In a vacuum needle valve, this piece carries the stem's PTFE packing from below and also stops the stem at full opening. It drops into a 10 mm bore and rests on a step whose opening is 8 mm wide; the stem's 5.95 mm shank turns and slides through it. The packing presses down with 2 kN, about 40 MPa, and must not creep past. From below, the shoulder of the stem's M8 thread pushes up with as much as 1.5 kN. It sees clean gas, vacuum and bakes at 150 °C. At most 1.5 mm of height is free, and 2,000 are needed a year.

Two gaps decide this ring. At 9.95 mm outside and 6.05 mm inside, it leaves 0.025 mm a side in the bore and 0.05 mm a side on the shank, too little for much PTFE to flow through. The small bore also catches the thread's shoulder.

It is 1 mm thick. The packing bends the part that overhangs the step's opening, about 1 mm wide. Taken as a plain cantilever, that is 3 x 40 x (1/1)² = 120 MPa, below 304's yield of about 200 MPa.

Only the lower edges are chamfered, by 0.2 mm, to enter the bore and clear its corner. The upper edges stay square, because a chamfer there would open a wedge for the PTFE. At 2,000 a year a stamping die doesn't pay, so the ring is turned, bored and parted off in one chucking.

The model, in CadQuery:

```python
"""Support washer."""

import cadquery as cq

EDGE = 0.2  # broken edges
PACKING_D = 10
PLAY = 0.05
RING_D = PACKING_D - PLAY  # the washer's outside diameter
WASHER_T, WASHER_BORE = 1, 6.05

outside = RING_D
bore = WASHER_BORE
height = WASHER_T

result = (
    cq.Workplane("XY")
    .circle(outside / 2)
    .circle(bore / 2)
    .extrude(height)
    .faces("<Z")
    .edges()
    .chamfer(EDGE)
)
```
